- Fairs a removable drone arm into the fuselage, at the front right and rear left corners, seen from ahead; 100 a year.
- Datum: fuselage's vertical centre line, z = 0 at the deck; x runs outward along the arm, which rises 5°.
- Root block: its face, square to the arm, is centred at x = 214.5, z = −51.4. Two M3 threads lie 12 mm either side and 33 mm below the arm's axis. A 55.4 mm collar enters here.
- Arm: meets the shoulder at x = 282, about 95 × 107 mm, with a spigot reaching 6.5 mm inside.
- Top cover: 1.5 mm thick, open over a strip 117.2 mm wide from x = 87.4, with 25.6 mm inner corners. It needs a seat for 1.5 mm foam tape, squeezed to 1 mm.
- Lock pin: upright at x = 118. Its 14 mm collar carries an 11 × 2.5 mm O-ring at z = −5; its knob's underside is at z = 3.
- Side shells: seam at z = −124; their edges reach up inside it to z = −116.
- Keeps rain out; carries no arm load.

This piece joins a curved roof to a rising arm, with a hidden flange and an inner web. A mould would need several slides for 100 pieces a year, so I print it in PA12 powder, which needs no supports.

The fairing's wall is 1.6 mm. A 3 mm web across it lies on the root block and takes the two screws; its 57 mm hole clears the collar.

The roof strip leaves a 0.6 mm seam. Round it, a flange reaches 9 mm outward, under the cover's edge. It lies 1 mm below the cover's skin, which squeezes the 1.5 mm tape by a third. The flange ends at z = −112, 4 mm above the side shells' edges, which alone would leave a hole of 0.6 × 4 mm for rain at both feet of the seam. So each is backed by a 10 mm long bead of silicone from the flange's foot to the side shell's edge, smoothed to slope outward. It cures before the cover goes on, so that the cover still comes off.

The lock pin passes a 19 mm boss with a 15 mm bore. Its top ends 1.5 mm under the knob. With the arm out, the pin can go 0.8 mm further down before its collar lands on the plate over the root block. A gap of 0.5 mm would let the knob meet the nylon first; this one keeps it 0.7 mm off. A 20° lead-in, 2 mm deep, eases the O-ring into the bore.

The part in CadQuery (millimetres):

```python
"""Right shoulder. x runs outward along the arm; z = 0 lies 645 mm below the deck."""

import math
import cadquery as cq

SPAN, POD_Z = 1360, 659
RISE = 5
ARMS = {"front left": 225, "front right": 315, "rear right": 45, "rear left": 135}
REACH = SPAN / math.sqrt(2)
T27 = 2.66
CLEAR = {2.5: 2.9, 3: 3.4, 4: 4.5, 5: 5.5}
HOOD = ((508, 176, 415, 146, 17, 12), (521, 172.5, 408, 143.5, 17, 12), (534, 168, 398.5, 139, 18, 12), (552, 154, 374, 127, 20, 11),
        (566, 134, 348, 106, 20, 9), (576, 116, 322, 90, 16, 6), (584, 110, 313, 85, 15, 5), (598, 106, 305, 84, 15, 5),
        (615, 102, 285, 83, 15, 5), (630, 97, 243, 80, 15, 5), (639, 88, 182, 72, 15, 5), (645, 66, 108, 52, 12, 4))
LAP_TOP = 529  # the side shells reach up under the top cover
HOOD_FOOT = 521
DECK = 645
SKIN = 1.5
SCRIBE = (1.2, 0.4)
SHOULDER = ((-885, 45, -50, 46, 3.2), (-860, 46, -53, 50, 3.2), (-835, 47, -57, 56, 3), (-815, 48, -59, 63, 2.8), (-790, 49, -61, 69, 2.7),
            (-755, 50, -64, 68, 2.8), (-722, 49, -64, 61, 3.2), (-702, 48, -58, 56, 3.5), (-682.5, 46.5, -53.5, 53.5, 3.5))
SHOULDER_WALL, SEAT_W, SEAT_FROM, SEAT_R, SEAT_LAP, SEAT_RIM = 1.6, 116, 88, 25, 9, 7
SEAL_GAP = 1
FLANK_DRAFT = 0.055
DECK_STANDOFF = 18
BLOCK_Z = (552, DECK - SKIN - DECK_STANDOFF - T27)
BLOCK_FACE = -750
CONE_MOUTH = 54.6
SHOULDER_SCREWS = [(-12, -33), (12, -33)]
PIN_AT = 118
PIN_COLLAR = 14
KNOB_D = 22
KNOB_Z = (648, 655)
PIN_BORE, SEAL_LEAD, SEAL_LEAD_ANGLE = PIN_COLLAR + 1, 2, 20  # lead-in for the pin's O-ring to ISO 3601-2
ARM_AXES = cq.Location((REACH, 0, POD_Z), (0, 1, 0), -RISE)


def polar(radius, angle):
    return radius * math.cos(math.radians(angle)), radius * math.sin(math.radians(angle))


def block(xs, ys, zs):
    return cq.Workplane("XY").box(xs[1] - xs[0], ys[1] - ys[0], zs[1] - zs[0], centered=False).translate((xs[0], ys[0], zs[0]))


def eased(rows, count):
    """Rows at even steps, on curves that pass through the given ones and never overshoot them."""
    steps = [math.hypot(b[0] - a[0], max(abs(v - u) for u, v in zip(a[1:4], b[1:4]))) for a, b in zip(rows, rows[1:])]
    rates = [[(v - u) / h for u, v in zip(a, b)] for a, b, h in zip(rows, rows[1:], steps)]
    slopes = [rates[0], *([2 * p * q / (p + q) if p * q > 0 else 0 for p, q in zip(a, b)] for a, b in zip(rates, rates[1:])), rates[-1]]
    out = []
    for i in range(count):
        s, k = i * sum(steps) / (count - 1), 0
        while k < len(steps) - 1 and s > steps[k]:
            s, k = s - steps[k], k + 1
        t, h = s / steps[k], steps[k]
        out.append([(1 + 2 * t) * (1 - t) ** 2 * a + t * (1 - t) ** 2 * h * p + t * t * (3 - 2 * t) * b + t * t * (t - 1) * h * q
                    for a, b, p, q in zip(rows[k], rows[k + 1], slopes[k], slopes[k + 1])])
    return out


def closed_curve(poles):
    """The uniform cubic B-spline on a ring of control points, drawn through its knots."""
    knots = [(a + b * 4 + c) * (1 / 6) for a, b, c in zip(poles, poles[1:] + poles[:1], poles[2:] + poles[:2])]
    return cq.Wire.assembleEdges([cq.Edge.makeSpline(knots, periodic=True, parameters=list(range(len(knots) + 1)))])


def plan(z, width, length, nose, corner, crown):
    """Control points of the fuselage's outline at one height: bowed sides, a crowned nose and tail."""
    side = [(width - (width - nose) * f ** 2.6, f * (length - crown)) for f in (0.15, 0.42, 0.68, 1 - 2.4 * corner / length, 1 - corner / length, 1)]
    end = [(x, length - crown * (x / nose) ** 2) for x in (nose - 0.8 * corner, 0.85 * nose - 0.9 * corner, 0.17 * nose)]
    half = side + end + [(-x, y) for x, y in (side + end)[::-1]]
    return [cq.Vector(x, y, z) for x, y in half] + [cq.Vector(-x, -y, z) for x, y in half]


def inset(net, wall):
    """The same rows of control points, one wall further in."""
    out = []
    for k, ring in enumerate(net):
        below, above = net[max(k - 1, 0)], net[min(k + 1, len(net) - 1)]
        along = [(ring[(i + 1) % len(ring)] - p).normalized() + (p - ring[i - 1]).normalized() for i, p in enumerate(ring)]
        normals = [u.cross(b - a).normalized() for u, a, b in zip(along, below, above)]
        lean = sum(n.z for n in normals) / len(normals)
        drop = wall * (math.copysign(1, lean) if abs(lean) > 0.9 else lean)
        out.append([p - cq.Vector(n.x, n.y, 0) * ((wall - drop * n.z) / (n.x ** 2 + n.y ** 2)) - cq.Vector(0, 0, drop) for p, n in zip(ring, normals)])
    return out


def hull(rows, wall=0.0):
    """One storey of the fuselage as a solid, or the room one wall inside it."""
    net = [plan(*row) for row in eased(rows, 28)]
    return cq.Solid.makeLoft([closed_curve(ring) for ring in inset(net, wall)])


def fairing(rows, wall=0.0):
    """An arm or a shoulder as a solid along x, or the room one wall inside it."""
    rows, sections = eased(rows, 22), []
    for k, (x, width, bottom, top, full) in enumerate(rows):
        a, b = rows[max(k - 1, 0)], rows[min(k + 1, len(rows) - 1)]
        width, bottom, top = (v - way * wall * math.hypot(1, (b[i] - a[i]) / (b[0] - a[0])) for i, v, way in ((1, width, 1), (2, bottom, -1), (3, top, 1)))
        rays = [polar(1, 15 * i - 90) for i in range(24)]
        rays = [(c / (size := (abs(c) ** full + abs(s) ** full) ** (1 / full)), s / size) for c, s in rays]
        draft = FLANK_DRAFT * min(1, (full - 2) / 0.8)
        points = [cq.Vector(x, (width + draft * (20 - abs(s) * (top - bottom) / 2)) * c, (top + bottom) / 2 + (top - bottom) / 2 * s) for c, s in rays]
        sections.append(cq.Wire.assembleEdges([cq.Edge.makeSpline(points, periodic=True, parameters=list(range(25)))]))
    return cq.Solid.makeLoft(sections)


def shoulder_seat(grow, foot=HOOD_FOOT - 20):
    """What a shoulder takes of the top of the fuselage, seen from above."""
    return (
        cq.Workplane("XY", origin=((SEAT_FROM - grow + 330) / 2, 0, foot))
        .rect(330 - SEAT_FROM + grow, SEAT_W + 2 * grow)
        .extrude(200)
        .edges("|Z")
        .fillet(SEAT_R + grow)
    )


LAP_FOOT = LAP_TOP + 4


def hood(wall):
    """The top of the fuselage as the front left arm sees it."""
    return hull(HOOD, wall).moved(cq.Location((0, 0, 0), (0, 0, 1), -ARMS["front left"]))


def make_left_shoulder():
    """Front left and rear right; the arm points along +x."""
    # the top cover lies on it; a bead of silicone closes the seam under each foot
    flange = shoulder_seat(SEAT_LAP, LAP_FOOT).intersect(hood(SKIN + SEAL_GAP))

    # room for the lap of the side shell
    relief = block((60, 330), (-100, 100), (500, LAP_FOOT - 1.5)).intersect(hood(SKIN))

    # screwed to the root block
    station = cq.Workplane("YZ", origin=(BLOCK_FACE, 0, 0))
    web = (
        station.rect(140, 180).extrude(3)
        .intersect(fairing(SHOULDER, SHOULDER_WALL / 2))
        .cut(station.circle((CONE_MOUTH + 2.4) / 2).extrude(3))
        .cut(station.moveTo(0, (35 + 56) / 2).rect(44, 56 - 35).extrude(3).edges("|X").fillet(8))
        .cut(station.pushPoints(SHOULDER_SCREWS).circle(CLEAR[3] / 2).extrude(3))
    )

    hollow = shoulder_seat(-SEAT_RIM).intersect(hood(SHOULDER_WALL))

    # the second line beside the top cover's edge
    seam = (
        shoulder_seat(-SEAT_RIM + 1.5 + SCRIBE[0])
        .cut(shoulder_seat(-SEAT_RIM + 1.5))
        .cut(hood(SCRIBE[1]))
    )

    shoulder = (
        shoulder_seat(0)
        .intersect(hood(0))
        .cut(seam)
        .union(flange)
        .union(fairing(SHOULDER).moved(ARM_AXES))
        .cut(hood(SKIN + SEAL_GAP + 1.3))
        .cut(hollow)
        .cut(fairing(SHOULDER, SHOULDER_WALL).moved(ARM_AXES))
        .cut(relief)
        .cut(block((60, 330), (-100, 100), (490, HOOD_FOOT)))
        .union(web.val().moved(ARM_AXES))
    )

    boss = (
        cq.Workplane("XY", origin=(PIN_AT, 0, BLOCK_Z[1] + T27 + 5))
        .circle((KNOB_D - 3) / 2)
        .extrude(KNOB_Z[0] - BLOCK_Z[1] - T27 - 6.5)  # the knob comes 0.8 lower with the arm out
    )
    bore = cq.Workplane("XY", origin=(PIN_AT, 0, KNOB_Z[0])).circle(PIN_BORE / 2).extrude(-30)
    lead = cq.Solid.makeCone(
        PIN_BORE / 2,
        PIN_BORE / 2 + SEAL_LEAD * math.tan(math.radians(SEAL_LEAD_ANGLE)),
        SEAL_LEAD,
        cq.Vector(PIN_AT, 0, KNOB_Z[0] - 1.5 - SEAL_LEAD),
        cq.Vector(0, 0, 1),
    )
    return shoulder.union(boss).cut(bore).cut(lead)


result = make_left_shoulder().mirror("XZ")
```
